Needed: 400 a year of a small clamp piece that grips the end of a toothed belt from below, inside a frame's slot. Datum: x outward from the carriage's middle, z up from the belt wheels' axes.
- Belt: 2 mm pitch, 6 wide, 1.38 thick with teeth 0.75 high; thickness varies from batch to batch. Its back lies on a holder's ramp that falls outward at 15°, from x = 29.3, z = 10.3 to x = 41.5, z = 7.0.
- Holder: a flat underside at z = 12.4 from x = 23.2 to 29.3, and a step facing inward at x = 29.3 between z = 10.3 and 12.4.
- An M3 screw comes down through the holder at x = 26.2 and ends at z = 7. It is tightened to 0.6 N m.
- Slot: floor z = 4.5, mouth 6.5 wide; the part goes in from above.
- The belt pulls outward with up to 133 N.

The screw stands beyond the belt's end, so the jaw works as a toe clamp. A heel 0.4 high and 1.1 long touches the holder at the inner end, and the jaw rocks on it until it meets the belt, whatever the belt's thickness. At 0.6 N m the screw pulls about 1,000 N. Its lever from the heel is 2.45 mm against 11.85 to the belt's middle, which puts about 200 N on the belt.

Six grooves at 2 mm pitch share the 133 N, 22 N a tooth. The boss's outer face bears on the holder's step and passes that pull on, so the screw is not bent.

The jaw is 5.6 wide, 0.45 clear of the mouth a side, and its sole at z = 5.1 clears the floor by 0.6. The screw gets 5 mm of thread.

It is milled from 6061-T6. The grooves are drilled across the solid bar as 1.2 mm holes, and milling the ramp opens them, so no form cutter is needed.

CAD program (CadQuery, mm):

```python
"""Belt jaw. A toe clamp, drawn in place from the brief's datum, with y = 0 at the middle of the belt's width: it rocks on its heel, so its screw squeezes a belt of any thickness. Its boss bears on the holder's step."""

import math
import cadquery as cq

M3 = 3
BELT_PITCH = 2
BELT_CORD = 0.254
GROOVE_D, GROOVE_SINK = 1.2, 0.17
WHEEL_TEETH = 20
PITCH_R = WHEEL_TEETH * BELT_PITCH / (2 * math.pi)
TAB_IN = 23.2
FOOT_T = 5.6
BEND_X, BEND_R, RAMP, GRIP_TEETH, NIP = 43.5, 8, 15, 6, 0.1
CLAMP_X = 26.2
STEP_X = 29.3
REBATE_Z = 12.4
JAW_OUT, SOLE_Z, HEEL_L, HEEL_H = 41.6, 5.1, 1.1, 0.4
JAW_FACE = NIP - BELT_CORD


def ramp_point(along, out):
    """In side view: inward along the holder's ramp from its outer end, and out from the belt's pitch line toward its back."""
    a = math.radians(RAMP)
    return (
        BEND_X - along * math.cos(a) + (out - BEND_R) * math.sin(a),
        PITCH_R + BEND_R + along * math.sin(a) + (out - BEND_R) * math.cos(a),
    )


def ramp_z(x, out):
    foot_x, foot_z = ramp_point(0, out)
    return foot_z + (foot_x - x) * math.tan(math.radians(RAMP))


GROOVES = [ramp_point((k + 0.5) * BELT_PITCH, JAW_FACE - GROOVE_SINK) for k in range(GRIP_TEETH)]

boss = REBATE_Z - HEEL_H
grooves = cq.Workplane("XZ").pushPoints(GROOVES).circle(GROOVE_D / 2).extrude(FOOT_T, both=True)
jaw = (
    cq.Workplane("XZ")
    .polyline([
        (TAB_IN, SOLE_Z), (JAW_OUT, SOLE_Z), (JAW_OUT, ramp_z(JAW_OUT, JAW_FACE)), (STEP_X, ramp_z(STEP_X, JAW_FACE)), (STEP_X, boss),
        (TAB_IN + HEEL_L, boss), (TAB_IN + HEEL_L, REBATE_Z), (TAB_IN, REBATE_Z),
    ])
    .close()
    .extrude(FOOT_T / 2, both=True)
    .cut(grooves)
    .copyWorkplane(cq.Workplane("XY", origin=(CLAMP_X, 0, boss)))
    .hole(M3)
)

result = jaw
```
